Where the tool shaft leaves the underside of a robot's forearm, a ring has to clamp the shaft's bearing in place and carry a guard sleeve. Datum: shaft axis at the forearm's underside.

The bearing's outer ring, Ø62, projects 11 mm below the underside. Six M4 screws on a 70 mm circle come down through it and the forearm's floor and reach 11 mm below the underside; your ring provides their threads. The guard sleeve has a head 62.1 mm across, from 11.5 to 29 mm down, and a 40 mm tube that continues below. The head must be held tight without screws.

At the top of the stroke, a stop pushes the sleeve upward with up to 500 N. A motor cover next to the ring limits it to 100 mm across. It hangs in view above goods, so nothing may flake off.

The ring is a nut, a socket and a visible trim piece in one, all round the same axis, so it is turned from 6061-T6 bar: 85 mm across and 32 mm high.

One bore of 62.04 mm serves both neighbours. The bearing ring slides into its top, and the sleeve's head is pressed in below it with 0.06 mm of interference, the ring being warmed first. I estimate a grip of some 4 kN against the 500 N stop load; that is to be tested. A 3 mm lip at the bottom, bored 40.2 mm, sets the sleeve's depth and lets its tube through.

Six M4 threads, 13 mm deep, take the screws' 11 mm. They leave 2 mm of wall to the bore and 5.5 mm to the outside. The ring is anodised black, a finish that cannot flake like paint.

The part in CadQuery (millimetres):

```python
"""Exit ring."""

import math
import cadquery as cq

LEAD_IN = 0.5
FIT = 0.04          # goes onto a bore, or comes off its spigot
PITCH = {3: 0.5, 4: 0.7, 5: 0.8, 6: 1.0, 8: 1.25}
RING_D = 62
RING_CIRCLE = 70
EXIT_D = 85
EXIT_H = 32
EXIT_LIP = 3
GUARD_D = 40


def pilot_drill(d, depth):
    """Diameter and full depth of the drill that goes before a tap."""
    return d - PITCH[d], depth + 2 * PITCH[d]


def tapped(d, depth):
    """A tapped hole with its pilot drill's tip, entering downwards at the origin."""
    pilot_d, pilot_depth = pilot_drill(d, depth)
    tip = pilot_d / 2 * math.tan(math.radians(20))
    return (
        cq.Workplane("XZ")
        .polyline([
            (0, 0),
            (d / 2, 0),
            (d / 2, -depth),
            (pilot_d / 2, -depth),
            (pilot_d / 2, -pilot_depth),
            (0, -pilot_depth - tip),
        ])
        .close()
        .revolve(360, (0, 0), (0, 1))
        .val()
    )


def make_exit_ring():
    """Like its sleeve, measured from the forearm's underside."""
    body = (
        cq.Workplane("XY")
        .circle(EXIT_D / 2)
        .extrude(-EXIT_H)
        .faces("<Z").edges().chamfer(1)
    )
    bore = cq.Workplane("XY").circle((RING_D + FIT) / 2).extrude(EXIT_LIP - EXIT_H)
    opening = cq.Workplane("XY").circle((GUARD_D + 0.2) / 2).extrude(-EXIT_H)
    body = (
        body.cut(bore)
        .cut(opening)
        .faces(">Z").edges().chamfer(LEAD_IN)
        .edges(cq.selectors.RadiusNthSelector(0)).chamfer(LEAD_IN)
    )

    screw = tapped(4, 13)
    screws = (
        cq.Workplane("XY")
        .polarArray(RING_CIRCLE / 2, 30, 360, 6)
        .eachpoint(lambda loc: screw.moved(loc))
    )
    return body.cut(screws)


result = make_exit_ring()
```
